- Passes the drive along the side of a small sewer crawler. Two of these stand in a straight line between a driving and a driven gear, which turns against the driving one.
- End gears: module 1.5, 20°, 25 teeth, 7 mm wide, 112.5 mm between centres.
- It turns on a bronze bush, 12 mm outside and 9.6 mm long, round a fixed 8 mm pin.
- Pocket: 21.25 mm radius round each pin, 10 mm deep.
- Worst tooth force 320 N, either way, at 38 rpm. Shocks come from the wheels.
- Grease, sealed in.
- 320 a year.

Two equal gears must fill the 112.5 mm between centres. The end gears take 18.75 mm each, which leaves 75 mm, or 37.5 mm of pitch diameter apiece. At module 1.5 that is 25 teeth. The tips reach 20.25 mm and clear the pocket by 1 mm.

The blank is a plain disc, 7 mm wide like its mates, bored 12 mm for the bush. It has no hub, because the longer bush already keeps it off the pocket's walls.

An idler's teeth bend both ways in each turn. At 320 N the root sees 320/(7 x 1.5 x 0.34) = 90 MPa, which 42CrMo4 bears with plenty in hand for shocks. Both meshes push the same way, so the bush carries 640 N on 8 x 9.6 mm, about 8 MPa, at a slow speed.

It is turned and then hobbed. 320 a year is a fair batch for one hob.

CAD program (build123d, mm):

```python
"""Idler."""

from math import acos, cos, pi, radians, sin, tan
from build123d import *

BEARINGS = {"Thrust": (8, 22, 11), "6701": (12, 18, 4), "6707": (35, 44, 5), "6800": (10, 19, 5), "6801": (12, 21, 5), "6901": (12, 24, 6), "6804": (20, 32, 7), "6805": (25, 37, 7)}
SEAT_X = 29.5
GEAR_M, GEAR_Z, GEAR_B, GEAR_HUB = 1.5, 25, 7, 1.3
GEAR_X = SEAT_X + BEARINGS["6801"][2]
AXLE_D = 12


def polar(r, angle):
    return r * cos(angle), r * sin(angle)


def outline(points):
    """A polygon; a third number rounds that corner."""
    with BuildSketch() as s:
        Polygon(*[p[:2] for p in points], align=None)
        for x, y, r in (p for p in points if len(p) == 3):
            fillet(s.vertices().sort_by_distance((x, y, 0))[0], r)
    return s.sketch


def turn(profile, mode=Mode.ADD):
    """Revolves (diameter, z) points about z; a third number rounds that corner."""
    revolve(Plane.XZ * outline([(p[0] / 2, *p[1:]) for p in profile]), axis=Axis.Z, mode=mode)


def backlash(module):
    return 0.08 * module


def flank(module, teeth, play):
    """Root, foot, middle and tip of a 20 degree involute flank: (radius, angle from the tooth's middle)."""
    pitch = module * teeth / 2
    base, root, tip = pitch * cos(radians(20)), pitch - 1.25 * module, pitch + module
    involute = lambda r: tan(acos(base / r)) - acos(base / r)
    half = lambda r: (pi * module / 2 - play) / (2 * pitch) + involute(pitch) - involute(r)
    foot = max(base, root + 0.2 * module)
    return [(root, half(foot)), *[(r, half(r)) for r in (foot, (foot + tip) / 2, tip)]]


def cut_teeth(module, teeth, z, width):
    """Spur teeth round the z axis, one of them on +x."""
    points, step = flank(module, teeth, backlash(module)), 2 * pi / teeth
    one, other = [polar(r, a) for r, a in points], [polar(r, step - a) for r, a in points]
    with BuildSketch() as gap:
        with BuildLine():
            Polyline(one[1], one[0], other[0], other[1])
            ThreePointArc(*one[1:])
            ThreePointArc(*other[1:])
            Polyline(one[3], polar(points[3][0] + module, step / 2), other[3])
        make_face()
    extrude([Pos(0, 0, z) * Rot(0, 0, 360 * k / teeth) * gap.face() for k in range(teeth)], amount=width, dir=(0, 0, 1), mode=Mode.SUBTRACT)


def tip_d(module, teeth):
    return module * (teeth + 2)


def gear_blank(module, teeth, bore, z, width, hubs=(), hub_d=0, edge=0.3):
    """A disc from z, with a hub of these lengths before and behind it."""
    d, (before, behind), edge = tip_d(module, teeth), hubs or (0, 0), min(edge, bore / 15)
    low, high = z - before, z + width + behind
    start = [(hub_d, low), (hub_d, z)] if before else []
    end = [(hub_d, z + width), (hub_d, high)] if behind else []
    with BuildPart() as p:
        turn([(bore, low + edge), (bore + 2 * edge, low), *start, (d, z), (d, z + width), *end, (bore + 2 * edge, high), (bore, high - edge)])
    return p.part


def idler_blank():
    return gear_blank(GEAR_M, GEAR_Z, AXLE_D, GEAR_X + GEAR_HUB, GEAR_B)


with BuildPart() as p:
    add(idler_blank())
    cut_teeth(GEAR_M, GEAR_Z, GEAR_X + GEAR_HUB, GEAR_B)

result = p.part
```
